Our drone's arms fold upward by 98°. This is the moving half of the joint, at the inner end of the outer arm tube.

Datum: arm axis; x outward from the fixed tube's end, z up. The pivot is a 5 mm pin at x = 8.5, z = 17.5, in a fork 12 mm wide with a 0.5 mm friction washer each side; the fork's floor is at z = 12.2. From x = 3.6 outward a slot as wide as the fork opens this floor into the fixed half's 19 mm bore, and leaves room for the tongue and the cable down to z = 6. The fixed half ends in a flat face at x = 30. A lock collar pulls inward on a 28 mm flange, at x = 40. Its lip, 25.2 mm in bore, reaches x = 48. Its O-ring, 2 mm cord in a 28.2 mm groove, sits at x = 44 and slides out 15 mm.

The outer tube is 22 × 20 mm, clocked by a 2.5 mm pin underneath, 3 mm from its end. A 9.5 mm cable sleeve passes through.

Load: 200 N upward at x = 252. The part stops the fold at both ends. 160 a year.

Locked, the arm bears on a flat face and the flange. The flange is turned in one chucking with the tube's seat. The face looks the other way, behind the bar left in front for the tongue, where no turning tool reaches it. It is then milled together with the tongue, square to the flange.

The tongue is 11 mm wide, for the fork less its washers. Its heel lands on the fork's floor at 98°; the face stops it when open.

The tube is bonded in from x = 34. Its sleeve is 24.4 mm outside, with a shallow groove at x = 66. There 200 N × 186 mm = 37 N m gives 116 MPa, even if the tube took nothing. 7075-T6 yields at about 500 MPa.

Beside the flange a land of 25 mm squeezes the O-ring by 0.4 mm, against 0.1 mm on the sleeve. The collar thus runs freely and is braked only in its last turns. The land ends at x = 49, 1 mm past the collar, so its edge stays hidden until the collar is nearly home. At the collar's pitch of 1.5 mm it comes into sight two thirds of a turn too early, so it doesn't prove that the joint is locked: the collar must also be turned until it stops.

The 16 mm bore has a flared mouth and runs on under the tongue as a groove for the cable.

The part in build123d (millimetres):

```python
"""Fold tip. Takes the outer tube, and carries the collar behind its flange. The bore runs on under the tongue as a groove that guides the loom.
The collar's O-ring rides up on to the raised land in its last turns, and the land's edge comes into sight just before the collar is home."""

import math
from build123d import *

GLUE = 0.2  # play on the diameter of a bonded tube
LEAD_IN = 0.5
STUB_D = 25
TUBE_D = 22
KEY_D = 2.5
KEY_L = 4
KEY_IN = 3
TIP_BORE = 16
TIP_MOUTH = 1
TIP_MOUTH_ARC = 200
FOLD_FACE = 30
UNION_D, UNION_TO = 28, 40  # the flange that the collar draws on
PIN_X, PIN_Z = 8.5, 17.5
PIN_D = 5
TONGUE_W, TONGUE_LOW, TONGUE_HIGH, TONGUE_R, EYE_R, EYE_FRONT, EYE_CROWN = 11, 6.5, 12.9, 2.1, 6.2, 5.5, 7
TOE_X = 11.5
TOE_R = 8
FORK_FLOOR = 12.2
FOLD_ANGLE = 98  # just past centre
TIP_FLOOR, LAND_TO, LAND_STEP, SLEEVE_END, RING_X, RING = 34, 49, 0.3, 72, 66, (1, 0.3)


def sin(a):
    return math.sin(math.radians(a))


def cos(a):
    return math.cos(math.radians(a))


def facing(at, way):
    """A place whose z points that way."""
    return Plane(origin=at, z_dir=way).location


TIP_KEY = ((TIP_FLOOR + KEY_IN, 0, -UNION_D / 2), (0, 0, 1), KEY_D, KEY_L)
LOW = (Align.CENTER, Align.CENTER, Align.MIN)


def rod(at, along, d, length, mode=Mode.ADD):
    with Locations(facing(at, along)):
        Cylinder(d / 2, length, align=LOW, mode=mode)


def bore(at, along, d, length):
    rod(at, along, d, length, Mode.SUBTRACT)


def slab(x, y, z, mode=Mode.ADD):
    """A box between two values on each axis."""
    with Locations((sum(x) / 2, sum(y) / 2, sum(z) / 2)):
        Box(abs(x[1] - x[0]), abs(y[1] - y[0]), abs(z[1] - z[0]), mode=mode)


def turned(profile, axis=Axis.Z):
    """A body of revolution from its half section: (radius, height) about z, or (length, radius) about x."""
    with BuildPart() as piece:
        with BuildSketch(Plane.XZ):
            Polygon(*profile, align=None)
        revolve(axis=axis)
    return piece.part


def tongue_outline():
    """The tongue from the side. Its heel lands on the fork's floor when the arm is folded; the loom then lies over its knuckle and toe."""
    def on_eye(angle):
        return PIN_X + EYE_R * cos(angle), PIN_Z + EYE_R * sin(angle)

    drop, toe, front, top = PIN_Z - FORK_FLOOR, Vector(TOE_X - PIN_X, TONGUE_LOW - PIN_Z), PIN_X + EYE_FRONT, PIN_Z + EYE_CROWN
    heel = (drop + EYE_CROWN * cos(FOLD_ANGLE)) / sin(FOLD_ANGLE)
    back = on_eye(270 - FOLD_ANGLE + math.degrees(math.acos(drop / EYE_R)))
    ramp = on_eye(math.degrees(math.atan2(toe.Y, toe.X) - math.acos(EYE_R / toe.length)))
    with BuildSketch() as side:
        with BuildLine():
            Polyline(ramp, (TOE_X, TONGUE_LOW), (FOLD_FACE, TONGUE_LOW), (FOLD_FACE, TONGUE_HIGH), (front, TONGUE_HIGH), (front, top), (PIN_X - heel, top), back)
            RadiusArc(back, ramp, -EYE_R)
        make_face()
        for corner, radius in (((TOE_X, TONGUE_LOW), TOE_R), ((front, TONGUE_HIGH), TONGUE_R), ((front, top), EYE_FRONT)):
            fillet(side.vertices().filter_by(lambda v: math.dist((v.X, v.Y), corner) < 0.01), radius)
    return side.sketch


fit, inner, c, land, sleeve = (TUBE_D + GLUE) / 2, TIP_BORE / 2, LEAD_IN, STUB_D / 2, STUB_D / 2 - LAND_STEP
body = turned([(FOLD_FACE, 0), (TIP_FLOOR, 0), (TIP_FLOOR, fit), (SLEEVE_END - 0.3, fit), (SLEEVE_END, fit + 0.3), (SLEEVE_END, sleeve - 0.3), (SLEEVE_END - 0.3, sleeve),
               (RING_X + RING[0], sleeve), (RING_X + RING[0], sleeve - RING[1]), (RING_X, sleeve - RING[1]), (RING_X, sleeve),
               (LAND_TO + 2 * c, sleeve), (LAND_TO, land), (UNION_TO, land), (UNION_TO, UNION_D / 2), (FOLD_FACE, UNION_D / 2)], Axis.X)
tongue = tongue_outline()
with BuildPart() as piece:
    add(body)
    slab((FOLD_FACE, UNION_TO), (-UNION_D / 2, UNION_D / 2), (TONGUE_HIGH, UNION_D), Mode.SUBTRACT)
    with BuildSketch(Plane.XZ):
        add(tongue)
        with Locations((PIN_X, PIN_Z)):
            Circle(PIN_D / 2, mode=Mode.SUBTRACT)
    extrude(amount=TONGUE_W / 2, both=True)
    with BuildSketch(Plane.XZ.rotated((-TIP_MOUTH_ARC / 2, 0, 0))):
        Polygon((FOLD_FACE, TIP_MOUTH - inner), (FOLD_FACE, -inner - TIP_MOUTH), (FOLD_FACE + 2 * TIP_MOUTH, TIP_MOUTH - inner), align=None)
    revolve(axis=Axis.X, revolution_arc=TIP_MOUTH_ARC, mode=Mode.SUBTRACT)
    for a in (-TIP_MOUTH_ARC / 2, TIP_MOUTH_ARC / 2):
        with Locations(facing((FOLD_FACE, (inner - TIP_MOUTH) * sin(a), (TIP_MOUTH - inner) * cos(a)), (1, 0, 0))):
            Cone(1.99 * TIP_MOUTH, 0, 1.99 * TIP_MOUTH, align=LOW, mode=Mode.SUBTRACT)
    bore((0, 0, 0), (1, 0, 0), TIP_BORE, TIP_FLOOR)
    bore(*TIP_KEY)

result = piece.part
```
